This is the side wall of a toy robot's backpack, which holds the batteries and unhooks for new ones. Heights are from the motor shaft, depths from the torso back's rear face, in mm.

- Torso wing: 3 thick, just ahead of the datum face. Its 3.2 wide slot has its seat at 23.4 and is open to 42. The backpack goes in 12 above its seat and slides down. A sprung barb in the wing then closes over a neck 5 high.
- Rear panel: inner face at 20.3, 3 thick, with an edge notch 12 high at 29.4.
- Floor: from -16 to -13, with a tab 10 long at mid-depth.
- Lid: underside at 63, 3 thick, with a slot 10 long at mid-depth.
- Battery stop: 3 thick, against the rear panel. Its ears fill 61.2 to 63 above the wall and must not move forward.

Pulling on the backpack puts 5 N on each wall. No glue; 20,000 a year.

The wall has to hook, snap and plug into five neighbours, all in its own plane. One laser-cut plate of 3 mm birch plywood does this, and the same outline serves both sides.

At the front a hook passes through the wing and drops 4 mm on its far side. Its throat is 3.2 mm wide, so it slides freely on the 3 mm wing. Its neck is 5 mm high, to suit the barb. A 5 N rearward pull at half the drop bends the 3.3 mm thick hook with 10/5.4 = 2 MPa.

The rear and top tabs are 0.08 mm oversize and hold by pressing. The top tab stands on a shoulder 0.4 mm longer at each end, which stops the lid at the right height. It enters the lid by only 2.5 mm and so stays below its surface. A 0.8 mm lug keeps the battery stop against the rear. The vents and windows are decoration.

CAD program (OpenSCAD, mm):

```openscad
// Pack side. X points rearward from the wall's mid-depth, 10.15 behind the torso back's rear face; Y is the height from the motor shaft.

$fn = 96;

T = 3;  // birch plywood, sanded to within 0.05; each batch is gauged and T set to it, so that slots and stacks follow the sheet
GRIP = 0.08;  // a pressed tab is so much wider than its slot; both are cut edges, so only the kerf bears on it
SLOT = T + 0.1;  // across a tab's thickness, which needn't grip
LEAD_IN = 0.3;  // chamfer on each tab
PACK_D = 20.3;
PACK_BOTTOM = -16;
PACK_SIDE_TOP = 61.2;
PACK_TOP = 66;
PACK_FINGER_Z = 29.4;
PACK_FINGER = 12;
PACK_TAB = 10;
PACK_HOOK_W = 3.5;  // the sides hook down in front of the torso's wings
PACK_HOOK_DROP = 4;
PACK_HOOK_Z = 23.4;  // the neck's seat and height; the hooks slide freely
PACK_HOOK_NECK = 5;
PACK_HOOK_PLAY = 0.2;
PACK_VENT_Z = 39;
PACK_VENT_PITCH = 7;
PACK_VENT_L = 10.4;
PACK_VENT_W = 2.2;
PACK_VENT_SLANT = -20;
PACK_PORT = [[-3, 8], [3, 8], [3, 15.3], [-3, 17.7]];
PACK_PORT_R = 0.6;
PANE_Z = -2.8;
PANE = 4.2;
PANE_BAR = 1.8;
PANE_R = 1.6;
LID_LEDGE = 0.4;
LID_GRIP = 2.5;
STOP_LUG = 0.8;
eps = 0.01;

// A tab from the current place toward +X, tight in a slot of that width.
module tab(width, length = T) {
    half = (width + GRIP) / 2;
    polygon([
        [-eps, -half], [length - LEAD_IN, -half], [length, LEAD_IN - half],
        [length, half - LEAD_IN], [length - LEAD_IN, half], [-eps, half],
    ]);
}

module hook() {
    top = PACK_HOOK_NECK;
    catch = -PACK_HOOK_DROP;
    throat = -T - PACK_HOOK_PLAY;
    nose = -T - PACK_HOOK_W;
    polygon([
        [eps, top], [nose + 1, top], [nose, top - 1], [nose, catch + 1], [nose + 1, catch],
        [throat - LEAD_IN, catch], [throat, catch + 1], [throat, 0], [eps, 0],
    ]);
}

module outline() {
    translate([-PACK_D / 2, PACK_BOTTOM])
        square([PACK_D, PACK_SIDE_TOP - PACK_BOTTOM]);
    translate([PACK_D / 2, PACK_FINGER_Z])
        tab(PACK_FINGER);
    translate([-PACK_D / 2, PACK_HOOK_Z])
        hook();
    translate([-PACK_TAB / 2 - LID_LEDGE, PACK_SIDE_TOP - eps])
        square([PACK_TAB + 2 * LID_LEDGE, PACK_TOP - T - PACK_SIDE_TOP + eps]);
    translate([0, PACK_SIDE_TOP - eps])  // keeps the holder's stop against the rear
        square([PACK_D / 2 - SLOT, STOP_LUG + eps]);
    translate([0, PACK_TOP - T])
        rotate(90)
            tab(PACK_TAB, LID_GRIP);
}

module vent() {
    hull()
        for (x = [-1, 1])
            translate([x * (PACK_VENT_L - PACK_VENT_W) / 2, 0])
                circle(d = PACK_VENT_W);
}

module port() {
    offset(r = PACK_PORT_R)
        offset(delta = -PACK_PORT_R)
            polygon(PACK_PORT);
}

module panes() {
    difference() {
        offset(r = PANE_R)
            square(2 * PANE + PANE_BAR - 2 * PANE_R, center = true);
        square([PANE_BAR, PACK_D], center = true);
        square([PACK_D, PANE_BAR], center = true);
    }
}

linear_extrude(height = T, center = true)
    difference() {
        outline();
        translate([0, PACK_BOTTOM])
            square([PACK_TAB, 2 * T], center = true);
        for (i = [-2:2])
            translate([0, PACK_VENT_Z + i * PACK_VENT_PITCH])
                rotate(PACK_VENT_SLANT)
                    vent();
        port();
        translate([0, PANE_Z])
            panes();
    }
```
